- Carries the 1.5 kg head of a waitress robot and shows as bare skin between collar and hair.
- Datum: top face of the metal shoulder bar on which it stands, on the robot's upright axis.
- Below: two pins hang under it at x = ±52 mm and drop into the bar. Each is held by an M5 screw from below, into a thread that the neck must provide.
- Round it: the torso's collar, a 134 mm round opening at z = 75. Both shells are mouldings that may be more than 2 mm out together.
- Above: the head has a flat underside at z = 125 with an 80 mm hole. It is fixed on for good.
- The neck lifts off with the head for service. 120 a year, indoors.

The neck is a hollow turned shape, roto-moulded in PA6 with 3 mm walls and then drilled. Once the head is glued on, nobody can reach inside to hold a nut, so the floor has two 7 mm holes for M5 blind rivet nuts, which are set from outside and grip a 3 mm wall.

The foot is 129 mm in diameter and leaves 2.5 mm all round in the collar, enough for both mouldings' errors. The pins locate the neck, not the collar. The foot stays straight up to about the collar's edge, so the gap looks even, and then sweeps in to a 104 mm neck.

At the top a shoulder at 125 mm carries the head, and a 77 mm spigot, 12 mm high, enters its hole. That leaves 1.5 mm for gap-filling glue, so the spigot needs no machining. A 14 mm hole in the floor vents the hollow.

The part in CadQuery (millimetres):

```python
"""Neck."""

import cadquery as cq

WALL = 3
EDGE = 6  # radius of moulded edges
SPIGOT_BOND = 1.5
SLIDE = 2.5  # play where neck and arms slide into their shells; with mouldings, pilots and paint at their worst, 2.3 of it is used
COLLAR = 1290
NAPE = 1340
NECK_R, NECK_FLARE_R = 52, 59
COLLAR_D, NAPE_D, NECK_OPENING_D, SPIGOT = 134, 80, 60, 12  # the holes; what enters them is smaller
NECK_NUT_HOLE = 7
NECK_SCREWS, NECK_VENT_Y = [(52, 0), (-52, 0)], 40  # M5 blind rivet nuts and a vent in the neck's floor
BAR = 30
BAR_Z = 1185
BAR_TOP = BAR_Z + BAR
LEAD_HOLE_D = 14


def turned_body(corners, depth=0):
    """A closed body about z from its outline (r, z, radius of that corner), or the room that lies depth under its skin."""
    low, high = corners[0][1], corners[-1][1]
    outline = [cq.Vector(0, low), *[cq.Vector(r, z) for r, z, _ in corners], cq.Vector(0, high)]
    inward = [cq.Vector(a.y - b.y, b.x - a.x).normalized() for a, b in zip(outline, outline[1:])]
    points, radii = [], []
    for (r, z, radius), m, n in zip(corners, inward, inward[1:]):
        spot = cq.Vector(r, z) + (m + n) * (depth / (1 + m.dot(n)))
        points.append((spot.x, spot.y))
        radii.append(radius - depth if m.cross(n).z > 0 else radius + depth)  # hollow corners widen under the skin

    section = cq.Sketch().polygon([(0, low + depth), *points, (0, high - depth), (0, low + depth)])
    for (x, y), radius in zip(points, radii):
        section = section.reset().vertices(cq.selectors.NearestToPointSelector((x, y, 0))).fillet(radius)
    return cq.Workplane("XZ").placeSketch(section.reset()).revolve(360, (0, 0, 0), (0, 1, 0))


def neck_body(depth=0):
    collar, nape, foot, spigot = COLLAR - BAR_TOP, NAPE - BAR_TOP, COLLAR_D / 2 - SLIDE, NAPE_D / 2 - SPIGOT_BOND
    return turned_body([(foot, 0, EDGE), (foot, collar + 1, EDGE), (NECK_FLARE_R, collar + 9, 25), (NECK_R, nape, EDGE), (spigot, nape, 0.5), (spigot, nape + SPIGOT, EDGE)], depth)


through = WALL + 2
floor = cq.Workplane("XY")
top = cq.Workplane("XY", origin=(0, 0, NAPE + SPIGOT - BAR_TOP))

result = (
    neck_body()
    .cut(neck_body(WALL))
    .copyWorkplane(top)
    .circle(NECK_OPENING_D / 2)
    .cutBlind(-through)
    .copyWorkplane(floor)
    .pushPoints([(0, NECK_VENT_Y)])
    .circle(LEAD_HOLE_D / 2)
    .cutBlind(through)
    .copyWorkplane(floor)
    .pushPoints(NECK_SCREWS)
    .circle(NECK_NUT_HOLE / 2)
    .cutBlind(through)
)
```
